- Purpose: clamp the inner race of an output bearing against a hub, and pass torque between that hub and a cover plate in front.
- Datum: the cover plate's back, z = 0, z running towards the hub.
- Hub: Ø29.99, front face at z = 3.0. It has sound metal for fixings on Ø25, every 60° from 30°.
- Bearing inner race: bore 30, outside 34.4, chamfers 0.3, front face at z = 4.30. It must be nipped by 0.05.
- The cover plate must lie flat on this part.
- Six M4 screws pass through on Ø17, from 0° in 60° steps.
- A fixed ring with a Ø38 opening surrounds it.
- Loads: 60 N m peak; 1.89 kN of thrust back onto the race.
- Quantity: 2,000 a year.

A cap over the hub's end does both jobs. Its floor is 3 mm thick, and its rim reaches z = 4.35, which is 0.05 past the race's face, so tightening the screws nips the race. The rim's Ø33 clears the fixed ring by 2.5 mm. It touches the race over about 99 mm², so 1.89 kN gives 19 MPa.

The six places on Ø25 alternate. Three take countersunk M2.5 screws, in Ø5.8 sinks that put the heads 0.1 below the face. Three take Ø3 dowels for the torque: 1.6 kN each on 3 mm of floor, or 178 MPa, which suits 7075-T6.

Rim and recess are turned in one chucking, and the recess is 0.03 larger than the hub. The dowel holes are reamed to Ø2.99 together with the hub's, so the pins share the load.

The part in build123d (millimetres):

```python
"""Output flange."""

from build123d import *

SEAM = 0.2
BREAK = 0.1
FIT = 0.03  # play of a plain pilot or a bonded seat
SLIP = 0.01
CLEAR = {2: 2.2, 2.5: 2.7, 3: 3.2, 4: 4.2}
XR_BORE = 30
XR_AT = 1.8
NIP = 0.05  # each race stands so much proud of its room, so that the screws clamp it
FLANGE_D = 33
FLANGE_PROUD = 2.5
FLANGE_AT = -FLANGE_PROUD
FLANGE_L = XR_AT + NIP - FLANGE_AT
OUTPUT_PCD, OUTPUT_HOLES = 17, 6
HUB_AT = 0.5
HUB_D = XR_BORE - SLIP
CLAMP_PCD = 25
CLAMP_COUNT = 3
CLAMP_TURN = 90
CLAMP_SINK_D = 5.8
HUB_DOWEL_D = 3
HUB_DOWEL_TURN = 30
HUB_DOWEL_GRIP = 0.01  # a light press, since the bearing's seat lies close behind these dowels and must stay round
HUB_DOWEL_TIGHT = HUB_DOWEL_D - HUB_DOWEL_GRIP


def section(*corners):
    """Half section of a round piece, from corners (diameter, z)."""
    with BuildSketch(Plane.XZ) as half:
        Polygon(*[(d / 2, z) for d, z in corners], align=None)
    return half.sketch


def rims(piece, *corners):
    """The circular edges at corners (diameter, z)."""
    circles = piece.edges().filter_by(GeomType.CIRCLE)
    return [e for e in circles if any(abs(2 * e.radius - d) < 1e-3 and (e.arc_center - Vector(0, 0, z)).length < 1e-3 for d, z in corners)]


def mouths(piece, d, z):
    """The edges of the holes of one diameter in the face at z."""
    return [e for e in piece.edges().filter_by(GeomType.CIRCLE) if abs(2 * e.radius - d) < 1e-3 and abs(e.arc_center.Z - z) < 1e-3]


floor, recess = HUB_AT - FLANGE_AT, HUB_D + FIT
with BuildPart() as flange:
    revolve(section((0, 0), (FLANGE_D, 0), (FLANGE_D, FLANGE_L), (recess, FLANGE_L), (recess, floor), (0, floor)), Axis.Z)
    chamfer(rims(flange, (FLANGE_D, 0), (FLANGE_D, FLANGE_L), (recess, FLANGE_L)), SEAM)
    with PolarLocations(OUTPUT_PCD / 2, OUTPUT_HOLES):
        Hole(CLEAR[4] / 2)
    chamfer(mouths(flange, CLEAR[4], 0), BREAK)
    with PolarLocations(CLAMP_PCD / 2, CLAMP_COUNT, HUB_DOWEL_TURN):
        Hole(HUB_DOWEL_TIGHT / 2)
    with PolarLocations(CLAMP_PCD / 2, CLAMP_COUNT, CLAMP_TURN), Locations(Rot(180, 0, 0)):
        CounterSinkHole(CLEAR[2.5] / 2, CLAMP_SINK_D / 2, floor, 90)

result = flange.part
```
